Design the small moving body that carries the gripper's spindle on a three-armed picking robot.

- Datum: the plane of six ball joints, and the upright spindle axis.
- Six M6 ball studs in three opposed pairs, 120° apart, 27 mm from the axis. Each pair needs seats 17 mm apart; the studs' ends are 8.25 mm long, 6.75 mm of thread and a 1.5 mm relief at the seat.
- Each stud carries up to 140 N, reversing. The spindle pushes along its axis with up to 583 N when its drive shaft hits an end stop.
- Two 6803 bearings (17 × 26 × 5 mm) carry the spindle. The lower one starts 12 mm below the datum. A ground spacer of 5.5 ± 0.01 mm parts their inner rings, which are clamped together.
- The bearings must run with a light preload, or at most 0.07 mm of end play.
- The gripper flange turns below, its back 14.5 mm under the datum.
- Every gram is accelerated at each pick. 150 a year.

Weight counts at each pick, and six steel studs pull on short threads, so the body is milled from 7075.

A 38 mm barrel leaves 6 mm of wall round the bearings. Three lugs, 17 mm wide and 12 mm high, reach 33 mm out. One M6 thread runs through each and takes a stud from both sides; the two tips stay 0.5 mm apart. The lugs are centred on the plane of the balls, so the bars pull at their mid-height.

A bearing goes in from each side against a rib with a 23.5 mm bore. The rib is 5.55 mm high, 0.05 more than the spacer, so clamping the inner rings takes up most or all of the bearings' play. It is held to ± 0.01 mm, like the spacer. The seats are 25.99 mm, for a press fit, and both are cut in one clamping, so that they lie in line.

The barrel ends 13.5 mm below the datum, 1 mm clear of the turning flange.

CAD program (OpenSCAD, mm):

```openscad
// Platform. A bearing goes in from each side, against the rib between them.

$fn = 96;
eps = 0.01;

PLATFORM_R = 27;
ARMS = [0, 120, 240];
LEAD = 0.5;  // lead-in of the bearing seats
BEARING_GRIP = 0.01;  // comes off the bearing seats, for a tight fit (N7)
ELBOW_W = 17;
PLATFORM_D = 38;
PLATFORM_BOTTOM = -13.5;
PLATFORM_TOP = 6.5;
PLATFORM_EDGE = 0.5;
LUG_H = 12;
LUG_ROOT_R = 3.2;
SPINDLE_BEARING = [17, 26, 5];
BEARING_Z = -12;
SPACER_H = 5.5;
PLATFORM_RIB_D = 23.5;
SPINDLE_PRELOAD = 0.05;  // the rib between the outer rings is so much higher than the spacer between the inner rings
RIB_Z = [BEARING_Z + SPINDLE_BEARING[2],
         BEARING_Z + SPINDLE_BEARING[2] + SPACER_H + SPINDLE_PRELOAD];

seat = SPINDLE_BEARING[1] - BEARING_GRIP;

// A hole down from the origin, with a lead-in.
module drill(diameter, depth, lead = 0) {
    translate([0, 0, -depth])
        cylinder(d = diameter, h = depth + eps);
    if (lead > 0)
        translate([0, 0, -lead])
            cylinder(r1 = diameter / 2, r2 = diameter / 2 + lead + eps, h = lead + eps);
}

// One arm, with root fillets that run into the round body.
module arm_outline() {
    reach = PLATFORM_R + LUG_H / 2;
    root_y = ELBOW_W / 2 + LUG_ROOT_R;
    root_x = sqrt(pow(PLATFORM_D / 2 + LUG_ROOT_R, 2) - pow(root_y, 2));
    sweep = 90 - atan2(root_y, root_x);
    steps = 24;
    side = [
        [reach, ELBOW_W / 2],
        for (i = [0:steps])
            let (a = -90 - sweep * i / steps)
            [root_x + LUG_ROOT_R * cos(a), root_y + LUG_ROOT_R * sin(a)]
    ];
    polygon(concat(
        side,
        [for (i = [len(side) - 1:-1:0]) [side[i][0], -side[i][1]]]
    ));
}

module body() {
    r = PLATFORM_D / 2;
    rotate_extrude()
        polygon([
            [0, PLATFORM_BOTTOM],
            [r - PLATFORM_EDGE, PLATFORM_BOTTOM],
            [r, PLATFORM_BOTTOM + PLATFORM_EDGE],
            [r, PLATFORM_TOP],
            [0, PLATFORM_TOP]
        ]);
}

module platform() {
    difference() {
        union() {
            for (a = ARMS)
                rotate([0, 0, a])
                    translate([0, 0, -LUG_H / 2])
                        linear_extrude(LUG_H)
                            arm_outline();
            body();
        }

        // rib bore and upper bearing seat
        translate([0, 0, PLATFORM_TOP]) {
            drill(PLATFORM_RIB_D, PLATFORM_TOP - PLATFORM_BOTTOM + eps);
            drill(seat, PLATFORM_TOP - RIB_Z[1], LEAD);
        }

        // lower bearing seat
        translate([0, 0, PLATFORM_BOTTOM])
            rotate([180, 0, 0])
                drill(seat, RIB_Z[0] - PLATFORM_BOTTOM, LEAD);

        // tapped holes across the lugs
        for (a = ARMS)
            rotate([0, 0, a])
                translate([PLATFORM_R, ELBOW_W / 2, 0])
                    rotate([-90, 0, 0])
                        drill(6, ELBOW_W + eps);
    }
}

platform();
```
